When a scanner's clamping arm swings fully open, this part stops it against a fixed bracket. It sits on the inner face of an arm plate, which is the datum.

- The arm plate is 2 mm thick with a 5.7 mm hole. An M4 × 6 button-head screw comes through it from outside.
- The bracket's edge is 2 mm thick and lies 3.5 to 5.5 mm from the datum. At the stop it is 4.5 mm from the hole's axis.
- Nothing may project past 5.5 mm, so that the bracket's inner side stays clear.
- A hard pull on the lever brings 1.1 kN onto each stop, square to its axis.
- Rain, gel, dust.
- Four per scanner, 240 a year.

The edge stops 4.5 mm from the axis, so the stud is a 9 mm round. A round needs no angular setting: it meets the edge the same way however it is screwed in.

It stands 5.5 mm tall, which covers the bracket's full thickness apart from a 0.3 mm chamfer. The load acts about 4.4 mm above the plate, and the plate's hole holds the stud's spigot about 0.8 mm below that face. The two forces try to tip the stud: 1.1 kN × 5.2 mm = 5.7 N m. The broad shoulder resists that. Pivoting on its chamfered rim, 4.2 mm from the axis, the stud pulls the screw with about 1.36 kN, which an M4 carries.

The sideways force goes through a 5.6 mm spigot, 1.8 mm long, into the plate's hole, so the screw isn't sheared. The spigot's ring, outside the thread, sees about 1,100 / 12 = 92 MPa.

Soft 303 bar is enough for these stresses. The stud is turned with its spigot and tapped M4 through.

The part in build123d (millimetres):

```python
"""Stop stud. Origin: the middle of its free end. The arm plate's inner face, the brief's datum, is at z = 5.5, and the spigot points up into the plate."""

from build123d import *

EDGE = 0.3
PIN_EDGE = 0.2
PLATE_T = 2
PLATE_GAP = 0.75
BRACKET_IN, LEVER_IN, ARM_IN = (9.25 + k * (PLATE_T + PLATE_GAP) for k in range(3))  # from the scanner's middle plane to the inner faces of the bracket's, the lever's and the arm's plates
STUD_D = 9
STUD_L = ARM_IN - BRACKET_IN
PILOT_D = 5.6
PILOT_L = 1.8
UP = (0, 0, 1)
ON_BASE = (Align.CENTER, Align.CENTER, Align.MIN)


def circles(part, d):
    return part.edges().filter_by(GeomType.CIRCLE).filter_by(lambda edge: abs(2 * edge.radius - d) < 1e-4)


def pilots(piece, *ends):
    """A spigot on each of these ends of the piece, and the thread through it."""
    for z, direction in ends:
        with Locations(Plane((0, 0, z), z_dir=direction)):
            Cylinder(PILOT_D / 2, PILOT_L, align=ON_BASE)
        chamfer(circles(piece, PILOT_D).sort_by(Axis((0, 0, 0), direction))[-1], PIN_EDGE)
    Hole(4 / 2)


with BuildPart() as stud:
    Cylinder(STUD_D / 2, STUD_L, align=ON_BASE)
    chamfer(circles(stud, STUD_D), EDGE)
    pilots(stud, (STUD_L, UP))

result = stud.part
```
